In an outrunner motor this piece joins the magnet ring to the shaft and carries the propeller. The datum is the top of the upper bearing, on the axis, z up. The bearing's inner ring has a 12 mm bore and is 17.1 mm across; the outer ring begins at 17.6. The shaft is 12.04 mm and has a 20 mm head that rests at z = 14. The magnet ring, 100.8 mm inside and 104 outside, ends at z = 6, and the magnets end at z = 0. The windings reach z = 3 between radii of 34 and 46 mm, and their heat has to get out. The propeller's hub sits at z = 14, with M4 screws at (±11, ±11) that end at z = 5.75. It pulls with 265 N and takes 13 N m at up to 3,700 rpm. Each year needs 120.

Bore, spigot and propeller face must run true to each other, so all are turned, in 6061-T6 for low mass.

The 12 mm bore is reamed for a press fit 14 mm long. Its nose is 16 mm across and so touches only the bearing's inner ring. The boss round it is 44 mm across and 10 high, which gives the M4 screws 8 mm of thread. The torque puts 13 N m / (4 x 15.6 mm) = 208 N on each. The thrust presses the boss against the shaft's head, so the press fit need not hold it.

A web 3.5 mm thick runs out to the rim, 4.5 mm above the windings. Six holes of 16 mm in it let the warm air out and save mass; they leave 5 mm of metal toward boss and rim. The rim's spigot is 100.76 mm, 4 mm deep in the ring with 0.04 mm for the bond, and ends 2 mm above the magnets.

The model, in CadQuery:

```python
"""Rotor bell. The datum, the top of the upper bearing, lies at z = 78 here."""

import cadquery as cq

LEAD_IN = 0.5  # chamfer at bores, spigots and shaft ends
CAN_D = 104
CAN_BORE = 100.8
CAN_HIGH = 84
STATOR_Z = 58
STATOR_H = 20
BEARING_D = 12
MOTOR_TOP = STATOR_Z + STATOR_H
BELL_SPIGOT, BELL_TOP, BELL_EDGE, BELL_WEB, BELL_RIM = 80, 89, 2, 85.5, 96
BELL_BOSS_D, BELL_BOSS, BELL_UNDER, RACE_D, VENT_D, VENT_R = 44, 92, 82, 16, 16, 35
BOND_PLAY = 0.04  # across a seat that takes retaining compound
PROP_SCREWS = [(x, y) for x in (-11, 11) for y in (-11, 11)]


def turned(*outline):
    """A half section (radius, height) revolved about Z."""
    return cq.Workplane("XZ").polyline(outline).close().revolve(360, (0, 0), (0, 1))


def bell_section():
    """From the nose on the upper bearing outward, over the rim and back along the top."""
    spigot, bore = (CAN_BORE - BOND_PLAY) / 2, BEARING_D / 2  # bonded into the ring
    return [(bore, MOTOR_TOP), (RACE_D / 2, MOTOR_TOP), (RACE_D / 2, BELL_UNDER), (BELL_BOSS_D / 2, BELL_UNDER), (BELL_BOSS_D / 2, BELL_WEB), (BELL_RIM / 2, BELL_WEB), (BELL_RIM / 2, BELL_SPIGOT),
            (spigot - LEAD_IN, BELL_SPIGOT), (spigot, BELL_SPIGOT + LEAD_IN), (spigot, CAN_HIGH), (CAN_D / 2, CAN_HIGH), (CAN_D / 2, BELL_TOP - BELL_EDGE), (CAN_D / 2 - BELL_EDGE, BELL_TOP),
            (BELL_BOSS_D / 2, BELL_TOP), (BELL_BOSS_D / 2, BELL_BOSS), (bore + LEAD_IN, BELL_BOSS), (bore, BELL_BOSS - LEAD_IN)]


vents = cq.Workplane("XY").polarArray(VENT_R, 0, 360, 6).circle(VENT_D / 2).extrude(BELL_BOSS)
screws = cq.Workplane("XY").pushPoints(PROP_SCREWS).circle(4 / 2).extrude(BELL_BOSS)  # M4

result = turned(*bell_section()).cut(vents).cut(screws)
```
